Needed: a lid over the position sensors at the back of an electric motor, 3,000 a year. Datum: the flat metal pad that it sits on, centred on the shaft; x right, z away from the pad.

- Pad 86 square. M4 threads, 6.6 deep, at (38.6, 24.6) and every 90° from there; screws M4 × 20, heads 7 × 4.
- Under it: a round board of radius 31.5, with a plug on it up to z = 13.4.
- A 5.8 mm signal cable leaves toward +x at z = 8.5, through a grommet for a 12 mm hole in a 2.5 mm wall.
- That cable must stand 100 N of pull. A steel bar with two M3 screws at x = 35.5, y = ±12 presses it from below, the bar's upper face at z = 6.
- A flat rubber gasket, 1 mm thick when free, works at 0.8.
- The lid must be earthed through the pad. Dust stays out.
- Highest point: z = 19.

I die-cast it in A380: a thin box with bosses inside, which also has to conduct to earth. The walls are 2.5 mm, as the grommet wants, and the top is 2 mm. At 19 mm high it clears the plug by 3.6 mm.

The gasket lies in a rebate 0.8 deep, behind a 1 mm lip. The lip bears on the pad, so the screws can't over-squeeze the rubber, and it stays unpainted to earth the lid.

The screws stand in scalloped corners, on seats at z = 14.5. A 20 mm screw then has 5.5 mm in the pad's thread, and its head ends 0.5 mm below the top. The inner wall passes round these corners, which keeps the screws outside the seal.

A rib across the ceiling ends at z = 11, so the bar squeezes the cable from 5.8 to 5 mm. The bar's two bosses are tied into the side wall and tapped 7 mm deep.

The model, in FreeCAD:

```python
"""Rear cover."""

import math

import FreeCAD as App
import Part
from FreeCAD import Vector

BODY_L = 180  # mounting face to the back of the cover
FLANGE_T = 12
HOUSING_L = 142
SHIELD_T = 6
PAD_H = 1
SHIELD_Z = FLANGE_T + HOUSING_L
PAD_TOP = SHIELD_T + PAD_H
PAD_Z = SHIELD_Z + PAD_TOP
DRAFT = 1.2  # outer walls of the castings
CORE_DRAFT = 3
COVER_W, COVER_ARM, COVER_NOTCH_R, COVER_CORNER_R = 85, 56.6, 6, 3
GASKET_T = 0.8
COVER_LIP, COVER_FOOT_R = 1, 3.3  # round the rebate the cover bears on the pad
COVER_H = BODY_L - PAD_Z
COVER_EDGE_R, SCALLOP_CORNER_R = 1, 1.5
COVER_WALL = 2.5
COVER_TOP = 2
COVER_SCREW_AT, COVER_CLEAR = (38.6, 24.6), 4.5
SCALLOP_R, SCALLOP_DEPTH = 4.3, 4.5
SIGNAL_Z = 169.5
GROMMET_HOLE = 12
CLAMP_X = 35.5
CLAMP_SPAN = 24
CLAMP_GAP = 5
CLAMP_RIB_W, CLAMP_BOSS_D, CLAMP_THREAD_L, CLAMP_DRILL_L = 3, 6.6, 7, 8.5  # M3
CLAMP_Z = SIGNAL_Z - CLAMP_GAP / 2


def polar(radius, degrees):
    return radius * math.cos(math.radians(degrees)), radius * math.sin(math.radians(degrees))


def turned(point, degrees):
    """A point of the cross-section, turned about the motor's axis."""
    c, s = polar(1, degrees)
    return (point[0] * c - point[1] * s, point[0] * s + point[1] * c, *point[2:])


def pinwheel(*points):
    return [turned(p, 90 * k) for k in range(4) for p in points]


def outline(arcs, z):
    """A closed wire, counterclockwise round arcs (centre u, centre v, radius) and
    the tangents between them. Hollow corners have a negative radius, sharp ones 0."""
    normals = []  # outward direction of the tangent from each arc to the next
    for (u1, v1, r1), (u2, v2, r2) in zip(arcs, arcs[1:] + arcs[:1]):
        du, dv, dr = u2 - u1, v2 - v1, r1 - r2
        square = du * du + dv * dv - dr * dr
        along = math.sqrt(square) if square > 1e-9 else 0
        normals.append(math.degrees(math.atan2(dv, du) - math.atan2(along, dr)))

    def at(arc, degrees):
        u, v = polar(arc[2], degrees)
        return Vector(arc[0] + u, arc[1] + v, z)

    edges = []
    for i, arc in enumerate(arcs):
        start, end = normals[i - 1], normals[i]
        if abs(arc[2]) > 1e-6:
            sweep = (end - start) % 360 if arc[2] > 0 else -((start - end) % 360)
            edges.append(Part.Arc(at(arc, start), at(arc, start + sweep / 2), at(arc, end)).toShape())
        p, q = at(arc, end), at(arcs[(i + 1) % len(arcs)], end)
        if p.distanceToPoint(q) > 1e-5:
            edges.append(Part.LineSegment(p, q).toShape())
    return Part.Wire(edges)


def tapered(profile, z, height, taper):
    """A drafted solid; profile(inset) gives the arcs of its section."""
    inset = height * math.tan(math.radians(taper))
    return Part.makeLoft([outline(profile(0), z), outline(profile(inset), z + height)], True, True)


def fillet_top(solid, z, radius):
    return solid.makeFillet(radius, [e for e in solid.Edges if e.BoundBox.ZMin > z - 0.1])


COVER_SCREWS = pinwheel(COVER_SCREW_AT)
CLAMP_SCREWS = [(CLAMP_X, side * CLAMP_SPAN / 2) for side in (1, -1)]
CORNER_AT = (COVER_W / 2 - COVER_CORNER_R, COVER_ARM / 2 - COVER_CORNER_R)
NOTCH_AT = COVER_ARM / 2 + COVER_NOTCH_R


def cover_outline(inset):
    far, near = CORNER_AT
    return pinwheel(
        (far, -near, COVER_CORNER_R - inset),
        (far, near, COVER_CORNER_R - inset),
        (NOTCH_AT, NOTCH_AT, -COVER_NOTCH_R - inset),
    )


def cover_scalloped(inset):
    """The top of the cover, scalloped round the screws' heads."""
    (far, near), (x, y) = CORNER_AT, COVER_SCREW_AT
    drawn_in = (COVER_H - SCALLOP_DEPTH) * math.tan(math.radians(DRAFT))
    notch, r = COVER_NOTCH_R + drawn_in, SCALLOP_CORNER_R
    tip_x = x - SCALLOP_R - r
    tip_y = NOTCH_AT - math.sqrt((notch + r) ** 2 - (NOTCH_AT - tip_x) ** 2)
    return pinwheel(
        (far, -near, COVER_CORNER_R - drawn_in - inset),
        (COVER_W / 2 - drawn_in - r, y - SCALLOP_R - r, r - inset),
        (x, y, -SCALLOP_R - inset),
        (tip_x, tip_y, r - inset),
        (NOTCH_AT, NOTCH_AT, -notch - inset),
    )


def cover_room(inset):
    """The inside of the cover, which passes round its four screw columns."""
    far, near, (x, y) = COVER_W / 2 - COVER_WALL, COVER_ARM / 2 - COVER_WALL, COVER_SCREW_AT
    column = SCALLOP_R + COVER_WALL - 0.3
    lean = math.atan2(near + 3.5 - (y - column), x - SCALLOP_R - near)
    return pinwheel(
        (far - 2, -near + 2, 2 - inset),
        (far - 2, y - column - 2, 2 - inset),
        (x - SCALLOP_R + 4 * math.tan(lean / 2), y - column + 4, -4 - inset),
        (near + 4, near + 3.5 + 4 * math.tan((math.pi / 2 - lean) / 2), -4 - inset),
    )


def gasket_seat(inset):
    (far, near), (x, y) = CORNER_AT, COVER_SCREW_AT
    lip = COVER_LIP + inset
    foot = COVER_FOOT_R + inset
    return pinwheel(
        (far, -near, COVER_CORNER_R - lip),
        (COVER_W / 2 - lip, y - foot, 0),
        (x, y, -foot),
        (x - foot, COVER_ARM / 2 - lip, 0),
        (NOTCH_AT, NOTCH_AT, -COVER_NOTCH_R - lip),
    )


def clamp_boss(y, inset):
    r, wall = CLAMP_BOSS_D / 2 - inset, COVER_W / 2 - COVER_WALL - inset
    return [(CLAMP_X, y, r), (wall, y - r, 0), (wall, y + r, 0)]


def cover_casting():
    seat, ceiling = COVER_H - SCALLOP_DEPTH, COVER_H - COVER_TOP
    casting = tapered(cover_outline, 0, seat, DRAFT)
    top = tapered(cover_scalloped, seat, SCALLOP_DEPTH, DRAFT)
    casting = casting.fuse(fillet_top(top, COVER_H, COVER_EDGE_R)).removeSplitter()
    room = tapered(cover_room, 0, ceiling, 2)
    casting = casting.cut(fillet_top(room, ceiling, 0.8))

    # bosses of the cable clamp, tied to the wall
    boss_z = CLAMP_Z - PAD_Z
    for _, y in CLAMP_SCREWS:
        boss = tapered(lambda inset: clamp_boss(y, inset), boss_z, ceiling + 0.5 - boss_z, -CORE_DRAFT)
        casting = casting.fuse(boss)

    # its rib
    rib_z, rib_top = CLAMP_Z + CLAMP_GAP - PAD_Z, ceiling + 0.5
    foot = CLAMP_RIB_W / 2
    root = foot + (rib_top - rib_z) * math.tan(math.radians(CORE_DRAFT))
    section = Part.makePolygon([
        Vector(CLAMP_X - foot, -CLAMP_SPAN / 2, rib_z),
        Vector(CLAMP_X + foot, -CLAMP_SPAN / 2, rib_z),
        Vector(CLAMP_X + root, -CLAMP_SPAN / 2, rib_top),
        Vector(CLAMP_X - root, -CLAMP_SPAN / 2, rib_top),
        Vector(CLAMP_X - foot, -CLAMP_SPAN / 2, rib_z),
    ])
    casting = casting.fuse(Part.Face(section).extrude(Vector(0, CLAMP_SPAN, 0))).removeSplitter()

    return casting.cut(tapered(gasket_seat, 0, GASKET_T, CORE_DRAFT))


cover = cover_casting()
for x, y in COVER_SCREWS:
    cover = cover.cut(Part.makeCylinder(COVER_CLEAR / 2, COVER_H + 2, Vector(x, y, -1)))

grommet_l = COVER_WALL + 1.5
cover = cover.cut(Part.makeCylinder(
    GROMMET_HOLE / 2, grommet_l, Vector(COVER_W / 2 - grommet_l, 0, SIGNAL_Z - PAD_Z), Vector(1, 0, 0)))

for depth, diameter in ((CLAMP_THREAD_L, 3), (CLAMP_DRILL_L, 2.5)):
    for x, y in CLAMP_SCREWS:
        cover = cover.cut(Part.makeCylinder(diameter / 2, depth, Vector(x, y, CLAMP_Z - PAD_Z)))

result = cover.removeSplitter()
Part.show(result)
```
